A 10.5 mm charging cable passes through the end wall of a control box. A boot has to close the hole round it and ease the cable's bending there. Sizes are from the cable's axis and the wall's outer face.

1. The wall is 3.8 mm thick, with a 14 mm hole. The boot goes in from outside and holds itself.
2. Two pegs on the wall, 6.7 mm across and 3 mm high, stand 13.5 mm to either side of the axis. They are there to stop the boot turning.
3. The box's seam runs 11 mm above the axis and must stay free. The boot may reach 28 mm outward and 6 mm behind the wall.
4. The cable is threaded in from outside. A clamp further in takes its pull.
5. Outdoors, IP65, -10 to 40 °C.
6. Each box has two: 60,000 a year.

Two leaks have to be closed, one round the cable and one round the hole, and a single squeezed neck does both. Its wall is 2.0 mm thick, in a gap of (14 - 10.5)/2 = 1.75 mm, so it is compressed by an eighth. I mould it in TPU, which is soft enough to snap in.

Only the inner 5.8 mm of the bore is tight, at 10.3 mm. From outside the bore starts at 11.3 and a cone leads into the tight part, so the cable threads easily until the last few millimetres.

Behind the wall a flange 16.5 mm across catches 1.25 mm all round. It tapers to 13.7 at its tip, which enters the 14 mm hole freely.

Outside, the body spreads to 43 mm to cover the two pegs, which sit in 7 mm pockets. It is 21.6 mm high, so it ends just below the seam. It carries the cable 11 mm beyond the wall. That alone would only move the bend outward and not ease it: the body is a thick block that hardly gives. So a sleeve runs on round the cable, from the body out to 28 mm from the wall, which is all the room there is. It tapers from 17 to 14 mm across, which makes its tip about a third as stiff as its root, so that it bends with the cable. The inner edge of its mouth is rounded to 1 mm, because a sharp one would dig into the sheath where the cable bends over it.

CAD program (FreeCAD, mm):

```python
"""Box boot."""

from math import radians, tan
import FreeCAD as App
import Part
from FreeCAD import Vector

CABLE_D = 10.5
RIM = 3.8
BOOT_H = 11
BOOT_HOLE = 14
BOOT_PEG = 6.8
BOOT_POCKETS = [(-13.5, 0), (13.5, 0)]
SLEEVE_D = 17
SLEEVE_TIP_D = 14
SLEEVE_END = 28
MOUTH_R = 1


def peg(d, z0, z1, draft=0.6):
    """A round post or hole, d across at z0, that narrows toward z1."""
    high = abs(z1 - z0)
    return Part.makeCone(d / 2, d / 2 - high * tan(radians(draft)), high, Vector(0, 0, z0), Vector(0, 0, z1 - z0))


def rounded(corners, z=0, inset=0):
    """Outline through counterclockwise corners (x, y, radius), at height z and moved in by inset."""
    points = [Vector(x, y, z) for x, y, r in corners]
    arcs = []
    for i, (x, y, r) in enumerate(corners):
        before = points[i] - points[i - 1]
        after = points[(i + 1) % len(points)] - points[i]
        n1 = Vector(before.y, -before.x, 0).normalize()
        n2 = Vector(after.y, -after.x, 0).normalize()
        centre = points[i] - (n1 + n2) * (r / (1 + n1.dot(n2)))
        middle = (n1 + n2).normalize()
        arcs.append([centre + n * (r - inset) for n in (n1, middle, n2)])
    edges = []
    for i, arc in enumerate(arcs):
        edges.append(Part.Arc(*arc).toShape())
        edges.append(Part.makeLine(arc[2], arcs[(i + 1) % len(arcs)][0]))
    return Part.Wire(edges)


def boot_bore(start, land, end, squeeze):
    """Clear of the cable where this goes in; a cone leads it into a short sealing land."""
    r = CABLE_D / 2
    flare = (end - land) / 100 / (end - land - 2)
    top = end + 1  # runs out past the mouth
    profile = [(0, start), (r - squeeze, start), (r - squeeze, land), (r + 0.1, land + 2),
               (r + 0.1 + flare * (top - land - 2), top), (0, top), (0, start)]
    face = Part.Face(Part.makePolygon([Vector(x, 0, z) for x, z in profile]))
    return face.revolve(Vector(0, 0, 0), Vector(0, 0, 1), 360)


corners = [(21.5, -4.5, 3), (21.5, 4.5, 3), (0, 11.5, 14), (-21.5, 4.5, 3), (-21.5, -4.5, 3), (0, -11.5, 14)]
high = BOOT_H + 1
body = Part.makeLoft([rounded(corners), rounded(corners, high, high * tan(radians(3)))], True, True)
body = body.common(Part.makeCylinder(90, 30, Vector(0, 15, BOOT_H - 90), Vector(0, -1, 0)))
crown = max(body.Faces, key=lambda f: f.CenterOfMass.z)
body = body.makeFillet(1.5, crown.Edges)

# neck, and flange behind the wall
neck = Part.makeCylinder(BOOT_HOLE / 2 + 0.15, RIM, Vector(0, 0, -RIM))
body = body.fuse(neck).fuse(peg(BOOT_HOLE + 2.5, -RIM, -RIM - 3, 25))

# sleeve that bends with the cable, rooted 1 mm deep in the crown
sleeve = Part.makeCone(SLEEVE_D / 2, SLEEVE_TIP_D / 2, SLEEVE_END - BOOT_H + 1, Vector(0, 0, BOOT_H - 1))
body = body.fuse(sleeve)

body = body.cut(boot_bore(-RIM - 3, -1, SLEEVE_END, 0.1))
mouth = max(body.Faces, key=lambda f: f.CenterOfMass.z)
body = body.makeFillet(MOUTH_R, [min(mouth.Edges, key=lambda e: e.Length)])  # its inner edge
for x, y in BOOT_POCKETS:
    body = body.cut(peg(BOOT_PEG + 0.2, 0, 6.5, 2).translated(Vector(x, y, 0)))

result = body
Part.show(result)
```
